Four live pins connect a plug-in electronics module to the supply contacts on the wall. The module is part of a 22 kW car charger, used outdoors at -30 to +40 °C. Design the pin. Distances run from the face of the circuit board that carries it.

- **Board:** 2 mm thick, with a 4.3 mm hole. An M4 x 8 screw with a 1 mm washer comes from the other side.
- **Module wall:** a straight bore of about 9.4 mm, from 1.7 to 6.5 mm. The joint must be watertight with a 7 x 1.5 O-ring.
- **Shroud:** from 7.1 mm on, the pin travels sideways along a slot 6.8 mm wide.
- **Supply contact:** two spring jaws grip a 6 mm round pin between 17.5 and 31.5 mm.
- **End of the room:** 33 mm.
- **Current:** 32 A for hours.
- **Docking:** the fitter's push of up to 100 N is shared by five pins, so 20 N sideways on each.

The yearly need is 400,000.

Sealing asks for a thick body and the shroud's slot for a thin shank, so the pin is stepped. It is turned from brass bar, which suits the groove and thread, and silvered for the contact.

The body is 9 mm in diameter and 6.5 mm long, so it ends before the shroud. Its wide end face sits on the board and takes over the current there. A groove with a 7 mm root holds the O-ring. In the 9.4 mm bore the 1.5 mm cord has 1.2 mm, a squeeze of 20%.

The shank is 6 mm thick and the whole pin 32 mm long, so it crosses the jaws and stays 1 mm clear of the end. Its tip is chamfered by 1 mm.

The M4 thread is 6.8 mm deep and just reaches into the shank, which makes the weakest section: (6² - 4²) x π / 4 = 15.7 mm², or 2.0 A/mm². The docking push acts about 18 mm further out. With a section modulus of 17 mm³ it gives 20 x 18 / 17 = 21 MPa, which is little for brass.

The model, in CadQuery:

```python
"""Power pin."""

from math import radians, tan
import cadquery as cq

DRILL_POINT = 118
PIN_D = 6
PIN_L, PIN_BODY, PIN_BODY_L, PIN_ROOT, PIN_GROOVE, PIN_TAP, PIN_DRILL = 32, 9, 6.5, 7, (3, 5), 6.8, 8


def slope(angle):
    return tan(radians(angle))


def turned(*profile):
    """Revolves (radius, z) corners about z."""
    return cq.Workplane("XZ").polyline(profile).close().revolve(360, (0, 0, 0), (0, 1, 0))


def drilled(d, depth, thread, tapped):
    """A blind hole down from z = 0 with the drill's point, and its thread."""
    mouth = [(d / 2, -tapped), (thread / 2, -tapped), (thread / 2, 0)]
    return turned((0, 0), (0, -depth - d / 2 * slope(90 - DRILL_POINT / 2)), (d / 2, -depth), *mouth)


def pin_profile(d):
    body = PIN_BODY / 2
    return [(body - 0.3, 0), (body, -0.6), (body, 0.5 - PIN_BODY_L), (body - 0.5, -PIN_BODY_L), (d / 2, -PIN_BODY_L), (d / 2, 1 - PIN_L), (d / 2 - 1, -PIN_L)]


d = PIN_D

groove = (
    cq.Workplane("XY", origin=(0, 0, -PIN_GROOVE[1]))
    .circle((PIN_BODY + 1) / 2)
    .circle(PIN_ROOT / 2)
    .extrude(PIN_GROOVE[1] - PIN_GROOVE[0])
)

result = (
    turned((0, 0), *pin_profile(d), (0, -PIN_L))
    .cut(groove)
    .cut(drilled(3.3, PIN_DRILL, 4, PIN_TAP))
)
```
